We need a lid for the battery compartment at the back of a welding robot's base. It also carries the small circuit board whose cells keep the axis positions, so the board comes out with it.

Measure from the floor and from the compartment's centre line. The opening runs from 90 to 126 mm high and 74 mm to each side. The cast face round it ends at height 134, where it is 174 mm wide; at height 86 it is 176 mm wide, with 8 mm corners. Another plate covers the face up to height 85.25. The casting has M5 threads 80 mm to each side, at heights 95.75 and 124.

The board stands inside on four bought spacers with 4.2 mm press-in shanks, 65 mm to each side, at heights 97 and 119. Spatter and grinding dust are constant. 200 a year.

The lid has two jobs: to cover the opening and to hold four pressed-in spacers. I cut it from 4.76 mm S235 plate, so each 4.2 mm shank is gripped over more than its own diameter.

The outline follows the cast face, from 176 mm wide at the bottom to 174 at the top, with 8 mm corners. It starts at height 85.75, which leaves 0.5 mm to the plate below and still laps the lower edge of the opening by 4.25 mm. At the top it laps by 8 mm.

The laser cuts the outline and the four 5.5 mm screw holes, where clearance is enough. The spacer holes are drilled to 4.2 mm afterwards, because a press fit wants a rounder and straighter hole than a laser leaves in plate. Powder coating protects the steel from dust and damp. The spacer holes are plugged while it is coated, because a film on their walls would narrow them by over 0.1 mm and spoil the press fit. The lid goes on with a bead of sealant, because a plate laid dry on a casting lets fine dust through to the board.

CAD program (CadQuery, mm):

```python
"""Battery hatch, lying flat with its outer face on z = 0: x runs from the centre line, and y is the height from the floor."""

import cadquery as cq

CLEARANCE = {3: 3.4, 4: 4.5, 5: 5.5, 6: 6.6, 8: 9, 10: 11, 12: 13.5, 16: 18}
PLATE = 4.76
BOX_HALF = 89
BOX_LOW = 36
BOX_HIGH = 134
BOX_SPLIT = 85.5
BOX_SEAM = 0.5
BOARD_Z = 108
BOARD_SCREWS = (130, 22)

HATCH_Z = (BOX_SPLIT + BOX_SEAM / 2, BOX_HIGH)
HATCH_SPOTS = [(side * (BOX_HALF - 9), z) for side in (-1, 1) for z in (HATCH_Z[0] + 10, HATCH_Z[1] - 10)]


def box_outline(low=BOX_LOW, high=BOX_HIGH):
    """The outline of the cast face between two heights; it narrows upward."""
    wide, narrow = (BOX_HALF - 2 * (z - BOX_LOW) / (BOX_HIGH - BOX_LOW) for z in (low, high))
    return [(-wide, low), (wide, low), (narrow, high), (-narrow, high)]


STANDOFF_D = 4.2

result = (
    cq.Workplane("XY")
    .polyline(box_outline(*HATCH_Z))
    .close()
    .extrude(PLATE)
    .edges("|Z")
    .fillet(8)
    .faces(">Z")
    .workplane(origin=(0, 0, 0))
    .pushPoints(HATCH_SPOTS)
    .hole(CLEARANCE[5])
    .faces(">Z")
    .workplane(origin=(0, BOARD_Z, 0))
    .rarray(*BOARD_SCREWS, 2, 2)
    .hole(STANDOFF_D)
)
```
